- Fixed root of a robot's upper arm: joins the host's elbow to the roll drive and encloses drive and wiring.
- Datum, mm: x back along the roll axis from the wrist centre, y toward the host, z up.
- Host face: y 64, centred at x 440, z -40; Ø60 pilot 4 deep, eight M5 and a Ø5 pin on Ø76. Nothing proud of it.
- Roll reducer: seat at x 376, Ø54 pilot, eight M4 on Ø62. Its Ø90 turning ring is sealed at x 340 by a 90 x 100 x 7 lip seal. M5 grease ports at x 366, y ±55.5, z 0. A 3 mm wide notch on top of the front rim takes the key that sets roll to zero.
- Belt: x 388 to 398. Behind it, M4 points at x 398 for the motor plate (y ±29, z -47.8 ±16), wiring bracket (y ±41, z ±12) and two earth leads (y ±15, z 38).
- Rear cover: x 489, M4 at y ±42, z -20 ±58, over a 2 mm cord; Ø3 dowels at y 46.5, z 32.5 and y -46.5, z -72.5.
- Connector shells Ø34.9 and Ø22.2 on the side away from the host, at x 456, z -3 and -45; M3 on 31.75 and 23 mm squares.
- Tool services: M14x1 air unions, one on that side at x 414, z -25 and one on top (z 60) at x 414, y 0; M16x1.5 signal socket on top at x 440, y 0.
- Loads: 60 N m static at the elbow, 56 N m peak roll.
- IP67; 200 a year.

The casing has to be a stiff, tight box with accurate faces on five sides. At 200 a year that is a sand casting in A356, on a core that passes right through, with the faces milled afterwards. General walls are 4.5 mm.

A 7 mm bulkhead at x 376 to 383 takes the reducer. From it, Ø11 posts stand 15 mm back to x 398, so the belt runs between bulkhead and motor plate.

The host's boss is 15 mm thick. Its M5 holes, with drill points, go 12 mm deep and stay blind, and 5 mm of floor closes the pilot, so no screw or bore opens the sealed room. Eight M5 at 5 N m clamp with 5 kN each: 8 × 5000 × 0.15 × 0.038 = 228 N m of grip against 60.

The rear mouth narrows to a rim that carries the cord's groove inside the screws. The connectors get a flat panel at y -63.

The model, in CadQuery:

```python
"""Elbow casing."""

import math
import cadquery as cq

ELBOW_X, ELBOW_Z = 440, -40  # the U axis
PITCH = {3: 0.5, 4: 0.7, 5: 0.8}
CLEAR = {3: 3.4, 4: 4.5, 5: 5.5}
DRILL_POINT = 0.3  # height of a drill's point, in diameters
TAP_LEAD = 2  # pitches drilled past the thread
LEAD_IN = 0.5
DRAFT, CAST_R = 1.5, 3
ROUND = 0.5523  # fullness of a circular section
R_SEAL = (90, 100, 7)
NOTCH_W = 3
NOTCH_RUN = 8
CASING_NOTCH = (53.5, 6)
R_RING_L = 22
R_CASE_L = 16
R_CASE_PCD = 62
R_CASE_PILOT_D = 54
R_SCREWS = 8
R_GREASE_Z = 28
EARTH_POSTS = ((-15, 38), (15, 38))
ROOT_X = 338
COVER_RIM = 3.8
GROOVE_W = 2.5
GROOVE_DEPTH = 1.5
GROOVE_CORNER = 8
DOWEL_D = 3
DOWEL_DEPTH = 5.5
DOWEL_LEAD_IN = 0.3
PLATE_SLOTS = (32, 58)
R_MOTOR_Z = -47.8
CASING_ROWS = (
    (336, 55, 55, ROUND, 0), (344, 55, 55, ROUND, 0), (353, 55, 55.5, ROUND, -0.5), (368, 56, 60, 0.6, -5), (383, 57, 69, 0.74, -13), (398, 58, 75, 0.83, -19),
    *((x, 58, 76, 0.85, -20) for x in range(413, 504, 15)),
)
CASING_FRONT, CASING_BACK, CASING_WALL, CASING_BORE = 340, 489, 4.5, 94
R_SEAT_X = ROOT_X + R_RING_L + R_CASE_L
BULKHEAD_X, POST_X, POST_D = R_SEAT_X + 7, 398, 11
U_FACE_Y, U_BACK_Y, U_FLOOR_Y, U_BOSS_D, U_PCD, U_PILOT_D, U_PILOT_DEPTH = 64, 49, 55, 92, 76, 60, 4
U_DOWEL_D, U_DOWEL_DEPTH = 5, 8
CASING_THREAD, U_THREAD, PLUG_THREAD = 8.5, 9, 6
CAP_Z, MOUTH_L, REAR_SEAL = -20, 13, ((35, 53.5), (70, 26))
CAP_SCREWS = [(y, CAP_Z + z) for y in (-42, 42) for z in (-58, 58)]
CAP_DOWELS = [(s * 46.5, CAP_Z + s * 52.5) for s in (1, -1)]
RECEPTACLES = {"power": (456, -3, 34.9, 39.7, 31.75, ((0, 1), (13, 7), (25, 13))), "signal": (456, -45, 22.2, 28.6, 23, ((0, 1), (6.6, 6), (13.2, 12)))}
PANEL_Y, PANEL_X, PANEL_Z, PANEL = -63, 456, -21, (46, 82)
AIR_IN, AIR_OUT_X, USER_X, OUTLET_Z, OUTLET_W = (414, -25), 414, 440, 60, 26
UNION_THREAD = (14, 1)
USER_THREAD = (16, 1.5)
BRACKET_POSTS = (82, 24)
REAR_JOINT = cq.Plane((CASING_BACK, 0, CAP_Z), (0, 0, -1), (1, 0, 0))
CASING_PORT_DEPTH = 11


def far(x, y, z):
    """A workplane that faces +y, with its x along X."""
    return cq.Workplane(cq.Plane((x, y, z), (1, 0, 0), (0, 1, 0)))


def near(x, y, z):
    """A workplane that faces -y, with its x along X."""
    return cq.Workplane("XZ", origin=(x, y, z))


def aft(x):
    """A workplane that faces +x, with y and z as its axes."""
    return cq.Workplane("YZ", origin=(x, 0, 0))


def fore(x):
    """A workplane that faces -x, with z and y as its axes."""
    return cq.Workplane("ZY", origin=(x, 0, 0))


def placed(tool, place, points=((0, 0),)):
    """A tool repeated at points of a workplane."""
    return place.pushPoints(points).eachpoint(lambda loc: tool.moved(loc), True)


def around(centre, size):
    """Selects what lies wholly in a box."""
    low = tuple(c - s / 2 for c, s in zip(centre, size))
    high = tuple(c + s / 2 for c, s in zip(centre, size))
    return cq.selectors.BoxSelector(low, high, boundingbox=True)


def circle_of(pcd, count, start=0):
    """Points evenly spaced on a pitch circle."""
    return [at_angle(pcd, start + 360 * k / count) for k in range(count)]


def at_angle(pcd, angle):
    return (pcd / 2 * math.cos(math.radians(angle)), pcd / 2 * math.sin(math.radians(angle)))


def corners(size, x=0, y=0):
    """The four corners of a rectangle about x, y."""
    return [(x + i * size[0] / 2, y + j * size[1] / 2) for i, j in ((-1, -1), (1, -1), (1, 1), (-1, 1))]


def turned(*points):
    """A solid of revolution about z, from (radius, z) points."""
    return cq.Workplane("XZ").polyline(points).close().revolve(360, (0, 0, 0), (0, 1, 0)).val()


def bore(d, depth, lead_in=LEAD_IN):
    """The room of a flat-bottomed bore below z = 0, with its lead-in."""
    return turned((0, 0), (d / 2 + lead_in, 0), (d / 2, -lead_in), (d / 2, -depth), (0, -depth))


def drilled(d, depth, lead_in=LEAD_IN):
    """The room of a blind hole below z = 0, with its lead-in and the drill's point."""
    return turned((0, 0), (d / 2 + lead_in, 0), (d / 2, -lead_in), (d / 2, -depth), (0, -depth - d * DRILL_POINT))


def tapped(d, depth):
    """The room of a blind tapped hole below z = 0."""
    core, floor = (d - PITCH[d]) / 2, depth + TAP_LEAD * PITCH[d]
    return turned((0, 0), (d / 2, 0), (d / 2, -depth), (core, -depth), (core, -floor), (0, -floor - 2 * core * DRILL_POINT))


def grease_port(depth):
    """The room of an M5 port below z = 0, tapped through; it takes a nipple at service."""
    return turned((0, 1), (2.5, 1), (2.5, -depth), (0, -depth))


def all_round(points):
    """An outline that is symmetric both ways, from the corners of its first quarter."""
    half = [*points, *((-x, y) for x, y in points[::-1])]
    return half + [(-x, -y) for x, y in half]


def section(x, w, h, full, z=0, lean=0):
    """A rounded section across X. Its top and bottom fall away from the middle by lean, as draft."""
    fall = full * w * math.tan(math.radians(lean))
    quarters = []
    for a, b in ((1, 1), (-1, 1), (-1, -1), (1, -1)):
        points = [(x, a * w, z), (x, a * w, z + b * full * h), (x, a * full * w, z + b * (h - fall)), (x, 0, z + b * h)]
        quarters.append(cq.Edge.makeBezier([cq.Vector(*p) for p in points]))
    return cq.Wire.assembleEdges(quarters)


def skin(rows, wall=0, lean=0):
    """The smooth body through rows, or the room inside its wall."""
    inset = []
    for k, (x, w, h, *rest) in enumerate(rows):
        a, b = rows[max(k - 1, 0)], rows[min(k + 1, len(rows) - 1)]
        across, up = (math.hypot(1, (b[i] - a[i]) / (b[0] - a[0])) for i in (1, 2))
        inset.append((x, w - wall * across, h - wall * up, *rest))
    return cq.Workplane(obj=cq.Solid.makeLoft([section(*row, lean=lean) for row in inset]))


def casing_body():
    """With the boss for the U axis, the panel for the connectors and the pad for the outlets, each 2 proud of its finished face."""
    boss = near(ELBOW_X, U_FACE_Y + 2, ELBOW_Z).circle(U_BOSS_D / 2 - 1).extrude(36, taper=-2 * DRAFT)
    body = (
        skin(CASING_ROWS, lean=DRAFT)
        .union(boss)
        .edges(around((ELBOW_X, 50, ELBOW_Z), (100, 24, 100)))
        .fillet(CAST_R)
    )
    panel = (
        far(PANEL_X, PANEL_Y - 2, PANEL_Z)
        .placeSketch(cq.Sketch().rect(*PANEL).vertices().fillet(5))
        .extrude(14, taper=-2 * DRAFT)
    )
    inlet = far(AIR_IN[0], PANEL_Y - 2, AIR_IN[1]).circle(OUTLET_W / 2 - 2).extrude(14, taper=-2 * DRAFT)
    body = (
        body.union(panel)
        .union(inlet)
        .edges(
            around((PANEL_X, -57, PANEL_Z), (PANEL[0] + 4, 12, PANEL[1] + 4))
            + around((AIR_IN[0], -57, AIR_IN[1]), (OUTLET_W, 12, OUTLET_W))
        )
        .fillet(2)
    )
    outlets = (
        near((AIR_OUT_X + USER_X) / 2, 0, OUTLET_Z - 3)
        .placeSketch(cq.Sketch().rect(USER_X - AIR_OUT_X + OUTLET_W, 10).vertices().fillet(1))
        .extrude(OUTLET_W / 2, both=True, taper=DRAFT)
    )
    return body.union(outlets)


def post_places():
    """Where the R motor's plate, the harness bracket and the two earth leads are screwed down, as y and z."""
    return [*corners(PLATE_SLOTS[::-1], 0, R_MOTOR_Z), *corners(BRACKET_POSTS), *EARTH_POSTS]


def rear_seal(grown, start, height):
    """The area inside the rear cover's seal, which runs inside the screws, as a block from start."""
    return (
        cq.Workplane(REAR_JOINT)
        .workplane(offset=start)
        .polyline(all_round(REAR_SEAL[::-1]))
        .close()
        .offset2D(grown, "intersection")
        .extrude(height)
        .edges("|X")
        .fillet(GROOVE_CORNER + grown)
    )


def casing_room():
    """The hollow behind the bulkhead, narrowed at its mouth by the rim for the seal."""
    behind = aft(BULKHEAD_X).rect(400, 400).extrude(200)
    room = (
        skin(CASING_ROWS, CASING_WALL, DRAFT)
        .intersect(behind)
        .cut(far(ELBOW_X, U_BACK_Y, ELBOW_Z).circle(U_PCD / 2 + 6).extrude(10))
        .edges(around((ELBOW_X, 50, ELBOW_Z), (100, 10, 100)))
        .edges("not(%CIRCLE or |Y)")
        .fillet(2)
        .union(far(ELBOW_X, U_BACK_Y, ELBOW_Z).circle(U_PILOT_D / 2 - 2).extrude(U_FLOOR_Y - U_BACK_Y))
    )
    posts = aft(BULKHEAD_X).pushPoints(post_places()).circle(POST_D / 2).extrude(POST_X - BULKHEAD_X)
    rim = (
        cq.Workplane(REAR_JOINT)
        .workplane(offset=-MOUTH_L)
        .rect(200, 200)
        .extrude(30)
        .cut(rear_seal(-COVER_RIM, -MOUTH_L, 30))
    )
    return room.cut(posts).cut(rim)


m3, m4, m5 = tapped(3, PLUG_THREAD), tapped(4, CASING_THREAD), tapped(5, U_THREAD)
finished = (
    cq.Workplane("XY")
    .box(CASING_BACK - CASING_FRONT, U_FACE_Y - PANEL_Y, 200, centered=False)
    .translate((CASING_FRONT, PANEL_Y, OUTLET_Z - 200))
)
casing = casing_body().intersect(finished).cut(casing_room())

notch_root, notch_length = CASING_NOTCH
casing = (
    casing.cut(placed(bore(R_SEAL[1], R_SEAL[2]), fore(CASING_FRONT)))
    .cut(placed(bore(CASING_BORE, R_SEAT_X - CASING_FRONT), fore(CASING_FRONT)))
    # A home notch, open toward +z
    .cut(fore(CASING_FRONT).center(notch_root + NOTCH_RUN / 2, 0).slot2D(NOTCH_RUN, NOTCH_W).extrude(-notch_length))
)
for place in (far(ROOT_X + R_GREASE_Z, 55.5, 0), near(ROOT_X + R_GREASE_Z, -55.5, 0)):
    casing = casing.cut(placed(grease_port(CASING_PORT_DEPTH), place))

casing = (
    casing.cut(placed(bore(R_CASE_PILOT_D, BULKHEAD_X - R_SEAT_X), fore(R_SEAT_X)))
    .cut(
        fore(R_SEAT_X)
        .pushPoints(circle_of(R_CASE_PCD, R_SCREWS, 22.5))
        .circle(CLEAR[4] / 2)
        .extrude(-(BULKHEAD_X - R_SEAT_X))
    )
    .cut(placed(m4, aft(POST_X), post_places()))
    .cut(placed(m4, aft(CASING_BACK), CAP_SCREWS))
    .cut(placed(drilled(DOWEL_D, DOWEL_DEPTH, DOWEL_LEAD_IN), aft(CASING_BACK), CAP_DOWELS))
)

groove = rear_seal(GROOVE_W / 2, -GROOVE_DEPTH, GROOVE_DEPTH).cut(rear_seal(-GROOVE_W / 2, -GROOVE_DEPTH, GROOVE_DEPTH))
casing = casing.cut(groove)

# The face for the U axis reducer: a blind pilot, eight screws and a dowel
casing = (
    casing.cut(placed(bore(U_PILOT_D, U_PILOT_DEPTH), far(ELBOW_X, U_FACE_Y, ELBOW_Z)))
    .cut(placed(m5, far(ELBOW_X, U_FACE_Y, ELBOW_Z), circle_of(U_PCD, 8, 22.5)))
    .cut(placed(drilled(U_DOWEL_D, U_DOWEL_DEPTH), far(ELBOW_X, U_FACE_Y, ELBOW_Z), [at_angle(U_PCD, 0)]))
)

# The connectors sit on the free side, where a hand reaches them
for x, z, shell, _, pitch, _ in RECEPTACLES.values():
    casing = casing.cut(near(x, PANEL_Y, z).circle(shell / 2 + 0.2).extrude(-14))
    casing = casing.cut(placed(m3, near(x, PANEL_Y, z), corners((pitch, pitch))))

SERVICES = (
    near(AIR_IN[0], PANEL_Y, AIR_IN[1]),
    cq.Workplane("XY", origin=(AIR_OUT_X, 0, OUTLET_Z)),
    cq.Workplane("XY", origin=(USER_X, 0, OUTLET_Z)),
)
for place, (d, _) in zip(SERVICES, (UNION_THREAD, UNION_THREAD, USER_THREAD)):
    casing = casing.cut(place.circle(d / 2).extrude(-12))

result = casing
```
